- Ties the ends of two cross rails to the outside of a pickup's left chassis member.
- Datum: the member's outer face, level with its top, midway between the rails; x forward, y outward.
- Chassis holes for 5/8 in bolts: x 122, 34 to 44 mm down; x −221, 54 mm down.
- The rails lie level with the member's top. Their 19 mm bolts finish at (−165.7, 35.3) and (164.4, 41.0), and must be able to slide inward 30 mm at the rear and 20 mm at the front.
- Washers are 38 mm across and need flat metal.
- Ribs at x ±194 and a doubler under the rear bolt are added later and take most of the bending. They need flat faces to 64 mm out and 76 mm down.
- Loads: 29.4 kN lift at the rear bolt in braking, 14.9 kN at the front in pulling, 27.8 kN fore and aft.
- Room: 93 mm outward, 95 mm down, 270 mm each way along x.
- Road salt. 3,000 a year.

An angle with its flange outward does the job in one piece: 8 mm S355MC, which bends at a radius of one thickness, laser-cut and bent once. With an 8 mm inside radius the bend ends 16 mm from the chassis, just inside the rear washer's edge at 16.2 mm. Thicker plate would put the bend under that washer.

The flange slots are 21 mm wide, 54 mm long at the rear and 44 mm at the front. They give the rails their travel and end close outside each bolt, so the bolt bears there if friction slips.

The rear chassis hole is round because it must hold the lift: 29.4 kN on 15.9 × 8 mm is about 230 MPa from lift alone. Its centre is 24 mm from the bracket's end. The front one is an upright slot, 38 × 17.5 mm, which takes the holes' scatter. It starts only 1 mm below the bend, so the slots are milled after bending. The flange widens from 72 to 90 mm, and the free corners are rounded to 25 mm.

The model, in CadQuery:

```python
"""Left bracket. Origin where the top face and the chassis face meet; the flange points to +Y."""

from math import radians, tan
import cadquery as cq

INCH = 25.4
RAIL_PITCH = 13 * INCH
RAIL_L = 47 * INCH
BRACKET_T, BRACKET_R = 8, 8
BRACKET_L, BRACKET_H, CORNER_R = 490, 83, 25
FLANGE_NARROW, FLANGE_WIDE = 72, 90
CHASSIS_Y, CHASSIS_TAPER = 527, 1  # outer face of each chassis member, and its angle; the truck's front is +X
CHASSIS_HOLE = 17.5  # for 5/8 in chassis bolts, which go in on the truck
LEG_SLOT_L, LEG_SLOT_X, LEG_SLOT_DROP = 38, 122, 36
LEG_HOLE_X, LEG_HOLE_DROP = -221, 54  # round, so that the rear bolt bears the lift of braking
REAR_SLOT_L = 54  # in the top flange; its inner end stands out beside the rail
FRONT_SLOT_L = 44
PLATE_L = 2.5 * INCH  # the plate that holds each rail bolt's nut, inside the rail and flush with its end
BOLT_Y = (RAIL_L - PLATE_L) / 2
BOLT_HOLE = 21
SLOT_END, SLOT_SKEW = (RAIL_PITCH + BOLT_HOLE) / 2, RAIL_PITCH / 2 * tan(radians(CHASSIS_TAPER))
FLANGE_SLOTS = [(length, (side * (SLOT_END - length / 2), BOLT_Y - CHASSIS_Y + side * SLOT_SKEW))
                for side, length in ((-1, REAR_SLOT_L), (1, FRONT_SLOT_L))]

end = BRACKET_L / 2
leg = cq.Workplane("XY", origin=(0, 0, -BRACKET_H)).box(
    BRACKET_L, BRACKET_T, BRACKET_H, centered=(True, False, False)
)
bracket = (
    cq.Workplane("XY")
    .polyline([(-end, 0), (end, 0), (end, FLANGE_WIDE), (-end, FLANGE_NARROW)])
    .close()
    .extrude(-BRACKET_T)
    .union(leg)
)

inside, outside = (cq.selectors.NearestToPointSelector((0, d, -d)) for d in (BRACKET_T, 0))
bracket = bracket.edges("|X").edges(inside).fillet(BRACKET_R)
bracket = bracket.edges("|X").edges(outside).fillet(BRACKET_R + BRACKET_T)
bracket = bracket.edges("|Z").filter(lambda e: e.Center().y > FLANGE_NARROW / 2).fillet(CORNER_R)
bracket = bracket.faces("<Z").edges("|Y").fillet(CORNER_R)

for length, spot in FLANGE_SLOTS:
    bracket = bracket.cut(
        cq.Workplane("XY").center(*spot).slot2D(length, BOLT_HOLE).extrude(-BRACKET_T)
    )

leg_holes = (
    cq.Workplane("XZ")
    .moveTo(LEG_SLOT_X, -LEG_SLOT_DROP)
    .slot2D(LEG_SLOT_L, CHASSIS_HOLE, 90)
    .moveTo(LEG_HOLE_X, -LEG_HOLE_DROP)
    .circle(CHASSIS_HOLE / 2)
    .extrude(-BRACKET_T)
)

result = bracket.cut(leg_holes)
```
